- Closes the battery opening in the underside of an indoor robot and carries the pack, which lies on it.
- Datum: centre of the opening, on the underside of the 6 mm steel base plate, 24 above the floor.
- Opening: 148 × 140 (x by y). Finger notches 44 wide reach y ±91, and a notch for the plug, x −56 to −32, reaches y +92.
- M4 threads in the plate at x ±66, y ±82.
- Pack: 2.8 kg, pressed down lightly by foam.
- The robot's hem hangs 20 above the floor. Nothing may hang lower, as the robot crosses sills.
- Opened with a hand tool, robot on a stand; 600 a year.

Only 4 mm lie between the base plate and the level of the hem, so the door must be flat and its screws must not stand out. I cut it from 3 mm steel by laser. The thickness comes from the screws: an M4 countersunk head is 2.5 mm deep and sinks fully into 3 mm. The underside ends 21 mm above the floor.

Strength decides nothing here. The pack's 27 N, spread over the 164 mm between the screws, stresses the sheet by 2 to 3 MPa, which leaves ample room for the jolt of a sill.

At 164 × 194 mm the door laps the opening by 8 mm at the sides and still covers the plug notch by 5 mm. Four screws at the plate's threads hold it. The corners are rounded to 8 mm, and tumbling and zinc plating leave no sharp edge for the technician's hands.

The part in FreeCAD (millimetres):

```python
"""Battery door, drawn upside down: z = 0 lies against the underside of the base plate, and Z points to the floor."""

import FreeCAD as App
import Part
from FreeCAD import Vector

HEAVY_SHEET = 3
DOOR = (164, 194, 8)
DOOR_SCREW = (66, 82)
CLEAR = {2: 2.4, 3: 3.4, 4: 4.5, 5: 5.5, 6: 6.6, 10: 10.5}  # clearance holes to ISO 273


def corners(x, y):
    return [(a, b) for a in (-x, x) for b in (-y, y)]


width, length, radius = DOOR
p = Part.makeBox(width, length, HEAVY_SHEET, Vector(-width / 2, -length / 2, 0))
upright = [e for e in p.Edges if abs(e.CenterOfMass.z - HEAVY_SHEET / 2) < 0.01]
p = p.makeFillet(radius, upright)

for x, y in corners(*DOOR_SCREW):
    # 90 degree countersink: as deep as its radius
    hole = Part.makeCylinder(CLEAR[4] / 2, HEAVY_SHEET + 2, Vector(x, y, -1))
    sink = Part.makeCone(4.5, 0, 4.5, Vector(x, y, HEAVY_SHEET), Vector(0, 0, -1))
    p = p.cut(hole).cut(sink)

result = p
Part.show(result)
```
